Each year 40,000 rods are needed to look like the piston rods of a 1:20 forklift's tilt cylinders and to limit how far its mast leans back.
- Front end: pivots on a 1.6 mm pin in a slot 1.6 mm wide, in an ear that is round, 3.3 mm in radius, about the pin.
- Rear end: slides in an acetal barrel with a 2.1 mm bore. Two lips at its mouth, 1.5 mm apart, are spread by the rod and grip it.
- The barrel turns on a 2.5 mm steel pin. Its mouth is 20.8 mm from that pin's centre.
- The two pins are 27.5 mm apart with the mast fully back and 36.2 mm fully forward. Fully back, the rod must strike the barrel's pin, with 50 N, or 100 N if it acts alone.
- Bright surface, smooth enough not to wear the lips. No lathe is available.

Drawn steel wire of 2 mm is already round and smooth, so I leave it plain where it slides and plate it with nickel. It runs in the 2.1 mm bore and spreads each lip by 0.25 mm.

Its length is the mast's back stop: 27.5 mm between pins, less the 1.25 mm radius of the barrel's pin, gives 26.2 mm from eye centre to tip. Fully forward, 10.8 mm is still in the barrel. The tip is chamfered to open the lips.

The eye needs no second piece. The wire's end is flattened to 0.8 x 3.9 mm, the same area as the round wire, and pierced 1.7 mm. It fits the slot with room to swivel. At the back stop the 1.6 mm pin pushes on the hole's rear edge, over 1.6 x 0.8 = 1.28 mm², so 100 N gives 78 MPa. Even soft steel wire yields only at 200 MPa or more.

Flat and blend together end 4.8 mm behind the eye's centre. With the mast fully back, that leaves 1.9 mm before the barrel's mouth, so only round wire ever enters the lips.

The part in CadQuery (millimetres):

```python
"""Tilt rod. Plain wire with one end flattened to an eye, which is at the origin."""

from math import cos, hypot, radians, sin
import cadquery as cq

FRONT = dict(r=20, width=13, face=35, rim=10.3, dish=4, cap=2.3, sunk=2, holes=6, lugs=30)
AXLE_Z = FRONT["r"]
EAR = (18.5, 52.5)
TILT_BACK = 12
LUG = (-14, 45)
TILT_ROD = 2
RIVET_D = 2.5
EYE_END = 2.2
EYE_FLAT = 2.4
EYE_HOLE = 1.7


def tilt_length(angle):
    """From the barrel's rivet to the rod's pin, with the mast tilted forward by angle."""
    a = radians(angle)
    x, z = EAR[0], EAR[1] - AXLE_Z
    ear_x = x * cos(a) + z * sin(a)
    ear_z = z * cos(a) - x * sin(a)
    return hypot(ear_x - LUG[0], ear_z + AXLE_Z - LUG[1])


TILT_ROD_LENGTH = round(tilt_length(-TILT_BACK) - RIVET_D / 2, 1)  # it meets the rivet at full back tilt

thick, wide, blend = 0.4 * TILT_ROD, 1.96 * TILT_ROD, 1.2 * TILT_ROD

rod = (
    cq.Workplane("YZ", origin=(-TILT_ROD_LENGTH, 0, 0))
    .circle(TILT_ROD / 2)
    .extrude(TILT_ROD_LENGTH - EYE_FLAT - blend)
    .faces("<X")
    .edges()
    .chamfer(0.3)
)
eye = cq.Workplane("YZ", origin=(-EYE_FLAT, 0, 0)).rect(thick, wide).extrude(EYE_FLAT + EYE_END)
neck = (
    cq.Workplane("YZ", origin=(-EYE_FLAT, 0, 0))
    .rect(thick, wide)
    .workplane(offset=-blend)
    .circle(TILT_ROD / 2)
    .loft()
)
hole = cq.Workplane("XZ").circle(EYE_HOLE / 2).extrude(1, both=True)

result = rod.union(eye).union(neck).cut(hole)
```
